Both ends of a robot's hollow inner arm stand open and need closing against dust and fingers, at 800 ends a year. The arm's end face is 90 mm high, 152 mm wide at top and bottom and bowed to 160 mm at mid-height, with M5 threads 71 mm to each side of the middle and 7 and 83 mm above the lower edge; the far end circles 630 mm from the shoulder axis, so mass counts there. At the shoulder end a fitter also sights the middle of the lower edge against a mark 3 mm wide on the pedestal below, and the arm works indoors with no load on its ends.

With no load to carry, the plate only has to lie flat on four screws and weigh little. In 3 mm aluminium it comes to 0.11 kg; the same plate in steel would be about 0.33 kg, swung at 630 mm from the shoulder.

I laser-cut it from 5052-H32 and paint it. Its outline repeats the arm's end face, bowed flanks and 2 mm corners included, so no edge stands out. Four 5.5 mm holes match the M5 threads.

For the sight mark I cut a half-round notch of 2 mm radius into the middle of the lower edge. The laser makes it in the same pass, and it cannot wear off like a printed line. The far end doesn't need it, but with the notch on both, one plate serves either end.

The model, in CadQuery:

```python
"""End plate."""

import cadquery as cq

CLEAR = {3: 3.4, 4: 4.5, 5: 5.5, 6: 6.6, 8: 9}  # ISO 273 medium
MARK_W = 3
ARM_H = 90
ARM_HALF = 76
ARM_BOW = 4
ARM_CORNER = 2
END_T, END_SCREWS = 3, [(s * 71, ARM_H / 2 + t * 38) for s in (1, -1) for t in (1, -1)]


def arm_outline(plane):
    return (
        cq.Workplane(plane)
        .moveTo(-ARM_HALF, 0)
        .lineTo(ARM_HALF, 0)
        .threePointArc((ARM_HALF + ARM_BOW, ARM_H / 2), (ARM_HALF, ARM_H))
        .lineTo(-ARM_HALF, ARM_H)
        .threePointArc((-ARM_HALF - ARM_BOW, ARM_H / 2), (-ARM_HALF, 0))
        .close()
    )


plate = (
    arm_outline("XY")
    .extrude(END_T)
    .edges("|Z")
    .fillet(ARM_CORNER)
    .pushPoints(END_SCREWS)
    .circle(CLEAR[5] / 2)
    .cutBlind(END_T)
    .moveTo(0, 0)
    .circle((MARK_W + 1) / 2)  # sight notch for the shoulder's mark on the pedestal
    .cutBlind(END_T)
)

result = plate
```
